In a valve that air opens and a spring shuts, this part moves the poppet by 2.5 mm and shows from outside whether it is open. Measured from the poppet's back, which has an M6 thread 9 mm deep, a bellows of 14.5 mm bore surrounds it up to 46 and needs backing from inside against 7 bar; a cylinder follows, with a 14 mm bore from 46 to 62, whose weep hole ends at 53, and a 44 mm bore above, whose air port ends at 67.5; the spring, 28 mm outside with 4 mm wire, bears on this part at 76 with 356 N shut and 437 N open, and on a 6 mm thick cap with a 7 mm hole at 114; the cap's skirt, of 30 mm bore, stops this part's head at 78.5. Pilot air has 4.2 to 7 bar; acid could arrive only through a torn bellows; 5 to 40 °C, 360 a year.

The lowest air pressure sets the size. On a 44 mm bore less the 14 mm stem, 4.2 bar gives 1367 x 0.42 = 574 N against the spring's 437. A 38 mm piston would give 412 N and not open fully without pressure in the line.

I turn it in one piece from PVDF, which survives a torn bellows. The 13.8 mm stem leaves 0.35 mm behind the folds and so backs them. Its O-ring sits between weep hole and air. The groove there, 10.5 mm at its root, is the stem's weakest place under the spring: 356 / 87 mm² = 4.1 MPa. An M6 stud holds the poppet.

The head is 8 mm thick and starts at 68, just clear of the air port. Above it a 19 mm post guides the spring and ends 1 mm short of the cap at full lift. A 6 mm pin goes on through the cap, flush when shut and 2.5 mm proud when open.

CAD program (FreeCAD, mm):

```python
"""Valve piston. The poppet's back lies at z = 58."""

import FreeCAD as App
import Part
from FreeCAD import Vector

M6 = (6, 1)
RUN_OUT = 2  # pitches of a turned thread's relief
GROOVE_W = 2.8
PLAY = 0.2
SLIDING_GROOVE_H = 1.75  # rings that slide are squeezed by only 12%


class BELLOWS:
    folds = 10
    leaf = 0.9
    gap = 1.2


class SMALL:
    top = 62
    lift = 2.5
    bellows = BELLOWS
    stem = 14
    stud = M6
    stud_l = 8
    piston = 44
    guide = 120
    room = 6
    piston_h = 8
    spring = (28, 4, 38)


CAP_T = 6
PIN_D = 6
RIM_T = 6
CYLINDER_SPIGOT = 2
FOLD_W = 1
BELLOWS_ROOM = 2


def turned(*profile):
    """A profile of (diameter, z) revolved about z."""
    points = [Vector(d / 2, 0, z) for d, z in profile]
    section = Part.Face(Part.makePolygon(points + points[:1]))
    return section.revolve(Vector(0, 0, 0), Vector(0, 0, 1), 360)


def groove(d, z, depth):
    """Profile of an O-ring groove in a shaft; d is the diameter that the ring seals on."""
    start, end = z - GROOVE_W / 2, z + GROOVE_W / 2
    root, past = d - 2 * depth, d - PLAY
    return [(past, start), (root, start), (root, end), (past, end)]


def relief_d(size):
    return round(size[0] - 1.4 * size[1], 1)


def relief(size, shoulder):
    """Profile of the groove in which a turned thread ends, below its shoulder."""
    start = shoulder - RUN_OUT * size[1]
    return [(size[0], start), (relief_d(size), start), (relief_d(size), shoulder)]


def piston_top(v):
    return v.guide + v.room + v.piston_h


def rim_seat(v):
    return v.top - RIM_T


def piston_foot(v):
    return rim_seat(v) + BELLOWS_ROOM


def fold_pitch(v):
    return 2 * v.bellows.leaf + v.bellows.gap + FOLD_W


def bellows_rim(v):
    return piston_foot(v) + v.bellows.folds * fold_pitch(v)


def spigot_foot(v):
    return bellows_rim(v) + RIM_T


def barrel_top(v):
    return spigot_foot(v) + CYLINDER_SPIGOT


def stem_seal_z(v):
    return barrel_top(v) + 7.5


def spring_seat(v):
    return piston_top(v) + v.spring[2]


v = SMALL

outside, wire, _ = v.spring
stud_d, pitch = v.stud
stud_end = piston_foot(v) - v.stud_l
stem_d = v.stem - PLAY
piston_d = v.piston - PLAY
guide_d = round(outside - 2 * wire - 1)
guide_end = spring_seat(v) - v.lift - 1
pin_end = spring_seat(v) + CAP_T

result = turned(
    (0, stud_end),
    (stud_d - 2 * 0.8 * pitch, stud_end),
    (stud_d, stud_end + 0.8 * pitch),
    *relief(v.stud, piston_foot(v)),
    (stem_d - 2 * 0.5, piston_foot(v)),
    (stem_d, piston_foot(v) + 0.5),
    *groove(v.stem, stem_seal_z(v), SLIDING_GROOVE_H),
    (stem_d, piston_top(v) - v.piston_h),
    (piston_d, piston_top(v) - v.piston_h),
    *groove(v.piston, piston_top(v) - v.piston_h / 2, SLIDING_GROOVE_H),
    (piston_d, piston_top(v)),
    (guide_d, piston_top(v)),  # guides the spring
    (guide_d, guide_end),
    (PIN_D, guide_end),  # stands out of the cap when the valve is open
    (PIN_D, pin_end - 0.5),
    (PIN_D - 2 * 0.5, pin_end),
    (0, pin_end),
)

Part.show(result)
```
